- Closes one end of a small gutter that catches water wiped off a sliding door, so that it runs back into the tub and not down the door's slot.
- Datum: where the gutter's floor meets the tub's upright front wall; forward and up are positive.
- Gutter: 304 sheet, 1.52 mm thick. Its floor rises to 4 mm at the front, where a lip stands to 15 mm. The lip's outer face is 40.5 mm forward.
- The tub's wall is flat and continues well above.
- The door's pane slides past 47 mm forward. Its carrier rises to 12 mm below the datum.
- Keep under the edge of the loading opening, 40 mm above.
- Splashing deionised water and silicon slurry, hosed daily.
- Two per machine, 80 a year.

A flat rectangle is enough: 40.5 × 41 mm, cut by laser from the same 1.52 mm 304 sheet as the gutter, so that the thin edges weld together evenly.

Its length runs from the tub's wall to the outer face of the lip. It ends flush there, 6.5 mm short of the moving pane. It reaches 4 mm below the datum, past the underside of the gutter's floor, which leaves an edge to weld along. The door's carrier still passes 8 mm lower.

Upward it goes to 37 mm, 22 mm above the lip. Water that splashes at the end of the gutter meets the plate instead of going over it, and the top stays 3 mm under the loading edge.

There are no holes or folds, and it fits either end. After welding it is passivated with the tub.

The part in CadQuery (millimetres):

```python
"""Apron cheek. Shuts an end of the gutter

The origin is the brief's datum, at half the sheet's thickness. Y points up and X backward, so what lies forward has a negative X.
"""

import cadquery as cq

STAINLESS = 1.52
SILL_Z = 935
SPINDLE_Y = 500
SEGMENT_R = 121.5
CHUCK_Y = SPINDLE_Y - SEGMENT_R
TUB_L = 550
GAP_Z = 895
APRON_Y = 63
TUB_FRONT = CHUCK_Y - TUB_L / 2

result = cq.Workplane("XY", origin=(APRON_Y - TUB_FRONT, -4, -STAINLESS / 2)).box(
    TUB_FRONT - APRON_Y, SILL_Z - 3 - GAP_Z + 4, STAINLESS, centered=False
)
```
